Carrier for the lift motor of a wafer robot; it also sets the belt's tension.

- Datum: the motor's nominal axis and the underside of the robot's bottom plate, against which the carrier is screwed.
- The bottom plate has a notch 70 wide, open to the front, and four M5 threads at x = ±41, y = ±20.
- The motor stands up through the notch with its flange level with the datum face. Flange 60 square, spigot 50 × 3, four M5 screws on a 70 circle, entering from above.
- Its shaft points down. The pulley's hub begins 12.5 below the datum face.
- The ball screw's pulley is 77.0 to the left and 85.5 to the rear. The belt must go on slack and then be tightened.
- The motor's brake holds the lift through this belt. The carriage is let down on its buffers before the carrier's screws are loosened, or it drops.
- Peak belt pull: 3.8 N m / 0.0191 m = 199 N.
- Room: 32.5 to the front, 61 to the left.
- One per robot, 300 a year.

A motor that must shift for its belt needs a plate of its own. This one is milled from 6061-T6, 102 × 60 × 8, all from one side in the vise.

At 102 long it bridges the 70 notch and keeps at least 12 of bearing on either side wherever it is set. Its width of 60 matches the motor's flange and stays 2.5 inside the front limit.

Four slots, 5.5 wide, let it slide 4 to the left and 2 to the right. The pulleys' centres then range from 112.4 to 116.3: slack to lay the belt on, taut to run. At the left end the motor is still 1 clear of the notch.

The 50 bore centres the motor's spigot and is chamfered on top, where the spigot enters. The motor's M5 threads go right through, so the 8 thickness gives them 1.6 diameters of hold. It also ends 4.5 above the pulley's hub.

The model, in OpenSCAD:

```openscad
// Lift motor plate.

$fn = 96;
eps = 0.01;

CLEAR_5 = 5.5;  // clearance hole of an M5 screw
LEAD_IN = 0.5;  // chamfer on bores and spigots
SERVO_BOLTS = 70;  // bolt circle
SERVO_SCREW = 5;
SERVO_SPIGOT = 50;
LIFT_PLATE = [102, 60, 8];
LIFT_PLATE_SCREWS = [for (x = [-41, 41], y = [-20, 20]) [x, y]];
LIFT_SLIDE = [-4, 2];  // of the motor's plate, from a slack belt to a taut one

length = LIFT_PLATE[0];
width = LIFT_PLATE[1];
thick = LIFT_PLATE[2];
corner = 4;

module bore(d, z0, z1) {
    translate([0, 0, z0 - eps])
        cylinder(d = d, h = z1 - z0 + 2 * eps);
}

// Chamfers the mouth of a bore that runs down from it.
module lead_in(d, mouth) {
    translate([0, 0, mouth - LEAD_IN])
        cylinder(r1 = d / 2, r2 = d / 2 + LEAD_IN + eps, h = LEAD_IN + eps);
}

module oblong(size, radius) {
    offset(r = radius)
        square([size[0] - 2 * radius, size[1] - 2 * radius], center = true);
}

module slot(a, b, width) {
    hull()
        for (p = [a, b])
            translate(p) circle(d = width);
}

difference() {
    translate([0, 0, -thick])
        linear_extrude(thick)
            oblong([length, width], corner);

    bore(SERVO_SPIGOT, -thick, 0);
    lead_in(SERVO_SPIGOT, 0);

    for (angle = [45 : 90 : 315])
        rotate([0, 0, angle])
            translate([SERVO_BOLTS / 2, 0, 0])
                bore(SERVO_SCREW, -thick, 0);

    // it slides to tighten the belt
    translate([0, 0, -thick - eps])
        linear_extrude(thick + 2 * eps)
            for (p = LIFT_PLATE_SCREWS)
                slot([p[0] - LIFT_SLIDE[0], p[1]], [p[0] - LIFT_SLIDE[1], p[1]], CLEAR_5);
}
```
